A removable plastic front panel is screwed on in its lower half only. Two small pieces behind its top edge must keep that edge from being pulled outward, by catching under the hood above. Please design the piece; both are alike, and we need 400 a year.

Datum: the seam between hood and panel, measured along their common outer face. Both are 3 mm ABS, painted outside only, with a 0.5 mm gap. The face is flat for 4 mm either side of the seam. Above, it bends inward at R64; below, it is convex at R200.

The panel is offered up from below, tipped by about 8°, and swung in. No tool reaches the place. Behind both skins there are 25 mm free. Along the face there are 40 mm free above the seam, but only 25 mm below it, where a 10 mm thick brace begins on the panel's inner face.

Reckon with a pull of 50 N on one piece.

The piece is a tongue, bonded to the panel and reaching 8 mm up behind the hood. Flat ABS bonds to the panel, and a router cuts the whole profile from 10 mm sheet, curved bond face included. A laser would char so thick a sheet and give off hydrogen cyanide.

The bonded part follows the panel's inner face for 22 mm below the seam, so the glue film stays even. A 50 N pull at the tip makes 50 x 8 = 400 N mm. At the seam the tongue is 8 mm deep and 10 wide, a modulus of 107 mm³, so it bends with under 4 MPa. The bond's middle is 19 mm from the tip, so 50/220 + 50 x 19/(10 x 22²/6) gives 1.4 MPa of peel at its upper edge.

From the seam upward, the outer face falls back by 1.5 mm at the tip. The tongue therefore enters easily while the panel is tipped, and wedges against the hood as it swings home.

The part in CadQuery (millimetres):

```python
"""Panel tongue. Bonded behind the front panel's top edge, it wedges in under the hood.
Drawn in side view from the robot's middle and the floor: x points out through the panel, y up, and the seam lies at x = 279.7, y = 212.2"""

import math
import cadquery as cq

BASE_TOP = 282
OUTLINE = [(4, 2400, 5.1), (4, 64, 77.9), (8, 200, 7), (32, 200, 5), (42, 250, 7), (4, 46, 78)]
SKIN_T = 3
RIB_T = 10
HOOK_REACH = 8
HOOK_BOND = 22
HOOK_T = 8
HOOK_LEAD = 1.5
STRETCHES = [part for flat, r, turn in OUTLINE for part in ((flat, 0), (r * math.radians(turn), 1 / r))]  # length, curvature
STATIONS = [sum(length for length, _ in STRETCHES[:k]) for k in range(len(STRETCHES) + 1)]
PANEL_SEAM = (STATIONS[4] + STATIONS[5]) / 2


def on_outline(run, inset=0):
    """The point that lies so far along the side outline and so far inside it, and the outline's slope there."""
    y, z, slope = 0, BASE_TOP, 0
    for length, curve in STRETCHES:
        step = max(min(run, length), 0)
        chord = 2 * math.sin(step * curve / 2) / curve if curve else step
        y, z = y + chord * math.cos(slope + step * curve / 2), z - chord * math.sin(slope + step * curve / 2)
        slope, run = slope + step * curve, run - length
    return y - inset * math.sin(slope), z - inset * math.cos(slope), slope


def spot(run, inset=0):
    return on_outline(run, inset)[:2]


def follow(start, end, inset):
    """Draws the side outline between two runs."""
    path = cq.Workplane("XY").moveTo(*spot(start, inset))
    for a, b, (_, curve) in zip(STATIONS, STATIONS[1:], STRETCHES):
        a, b = max(a, start), min(b, end)
        if b - a > 1e-6 and curve:
            path = path.threePointArc(spot((a + b) / 2, inset), spot(b, inset))
        elif b - a > 1e-6:
            path = path.lineTo(*spot(b, inset))
    return path


tip, heel = PANEL_SEAM - HOOK_REACH, PANEL_SEAM + HOOK_BOND
tongue = (
    follow(PANEL_SEAM, heel, SKIN_T)
    .lineTo(*spot(heel, SKIN_T + HOOK_T))
    .lineTo(*spot(tip, SKIN_T + HOOK_T))
    .lineTo(*spot(tip, SKIN_T + HOOK_LEAD))
    .close()
    .extrude(RIB_T)
)

result = tongue
```
